A drone's arm folds by 135 degrees in plan, and this is the moving half of its hinge. Distances run outboard from the centre of the mating plane. The pivot, a 6 mm upright pin in two flanged bushes of 9 mm, lies 8.5 mm inboard and 31 mm to one side, between ears 34 mm apart; each bush flange takes 0.9 mm. The fixed half has a flat 8 mm from the pivot that can stop the folded arm. It also fills one side of a cone, 50.2 mm across at 6 mm and 48.4 mm at 28 mm; this part fills the other. A collar with an M48 x 3 thread then draws both together. A carbon tube of 40 mm begins at about 1 mm and carries a rotor lifting 138 N at 358 mm. Outdoor use, 8,000 a year.

Round features dominate: tube socket, cone and thread share one axis, and the lock only works if they run true. So the part is turned from 6061-T6, and the lug is milled from the end that the chuck held.

The socket is 63 mm deep and 40.3 mm across, which leaves a glue line of 0.15 mm round the tube. A 4 mm dowel sets the tube's angle, since glue alone would let it turn while it cures. Beside the thread a relief of 44 mm diameter is the thinnest ring. With 138 N x 0.33 m = 46 N m it sees 18 MPa.

The lug is 32 mm high; with both bush flanges it leaves 0.2 mm between the ears. Its heel lands on the fixed half's flat at 135 degrees. A flange 6 mm thick ties lug and cone together. Hard anodising protects the part, with the fits masked.

The model, in OpenSCAD:

```openscad
// Hinge arm.

$fn = 144;

TUBE_D = 40;
TUBE_SEAT = 1;
PIVOT_X = -8.5;
PIVOT_Y = -31;
FOLD = 135;
SLOT_Y = -23;
BOND = 0.15;
DOWEL_X = 17;
DOWEL_D = 4;
FLANGE_D = 52;
FLANGE_L = 6;
NOSE_L = 28;
CONE_D = [50.2, 48.4];  // the two half cones that the collar draws together
LOCK_D = 48;
RELIEF_D = 44;
RELIEF_END = 33.5;
ARM_SLEEVE_END = 64;
LUG_H = 32;
EYE_R = 7.6;
BUSH_D = 9;
eps = 0.01;

BOND_R = TUBE_D / 2 + BOND;
CONE = [[CONE_D[0] / 2, FLANGE_L], [CONE_D[1] / 2, NOSE_L]];
ARM_SLEEVE = [
    [LOCK_D / 2, NOSE_L],
    [LOCK_D / 2, ARM_SLEEVE_END - 1.9],
    [LOCK_D / 2 - 1.9, ARM_SLEEVE_END]
];
ARM_BORE = [
    [18.5, -eps],
    [18.5, TUBE_SEAT],
    [BOND_R, TUBE_SEAT],
    [BOND_R, ARM_SLEEVE_END - 0.5],
    [BOND_R + 0.5 + eps, ARM_SLEEVE_END + eps]
];

// A closed profile of [radius, length] about X.
module turned(profile) {
    rotate([0, 90, 0])
        rotate_extrude()
            polygon(profile);
}

// The lug from above; its heel lies on the fixed half's flat when the arm is folded.
module lug_outline() {
    stop = PIVOT_Y - SLOT_Y;
    heel = [for (t = [0.5, 7]) [
        PIVOT_X - stop * cos(90 + FOLD) - t * sin(90 + FOLD),
        PIVOT_Y - stop * sin(90 + FOLD) + t * cos(90 + FOLD)
    ]];
    polygon(concat(
        [[FLANGE_L, PIVOT_Y + EYE_R], [PIVOT_X, PIVOT_Y + EYE_R], [PIVOT_X - 5, PIVOT_Y - 4]],
        heel,
        [[FLANGE_L, PIVOT_Y - 2]]
    ));
    translate([PIVOT_X, PIVOT_Y])
        circle(EYE_R);
}

// The flange with the lug's root, in y and z.
module flange_face() {
    offset(r = -5.5) offset(delta = 5.5) {
        circle(d = FLANGE_D);
        translate([PIVOT_Y - 2, -LUG_H / 2])
            square([2 - PIVOT_Y, LUG_H]);
    }
}

// Socket for the carbon tube, with the lug, the other half of the cone and the collar's thread (M48 x 3).
module hinge_arm() {
    difference() {
        union() {
            rotate([90, 0, 90])
                linear_extrude(FLANGE_L)
                    flange_face();
            turned(concat(
                [[0, FLANGE_L - eps], [CONE_D[0] / 2, FLANGE_L - eps]],
                CONE,
                ARM_SLEEVE,
                [[0, ARM_SLEEVE_END]]
            ));
            linear_extrude(LUG_H, center = true)
                lug_outline();
        }

        // relief behind the cone
        turned([
            [RELIEF_D / 2, NOSE_L],
            [LOCK_D / 2 + 2, NOSE_L],
            [LOCK_D / 2 + 2, RELIEF_END],
            [RELIEF_D / 2, RELIEF_END]
        ]);

        // tube bore
        turned(concat(ARM_BORE, [[0, ARM_SLEEVE_END + eps], [0, -eps]]));

        // open half of the flange and cone
        translate([-1, -0.05, -30])
            cube([NOSE_L + 1.3, 30.05, 60]);

        // pivot bush
        translate([PIVOT_X, PIVOT_Y, 0])
            cylinder(d = BUSH_D, h = LUG_H + 2 * eps, center = true);

        // dowel
        translate([DOWEL_X, 0, 0])
            rotate([90, 0, 0])
                cylinder(d = DOWEL_D - 0.02, h = FLANGE_D / 2);
    }
}

hinge_arm();
```
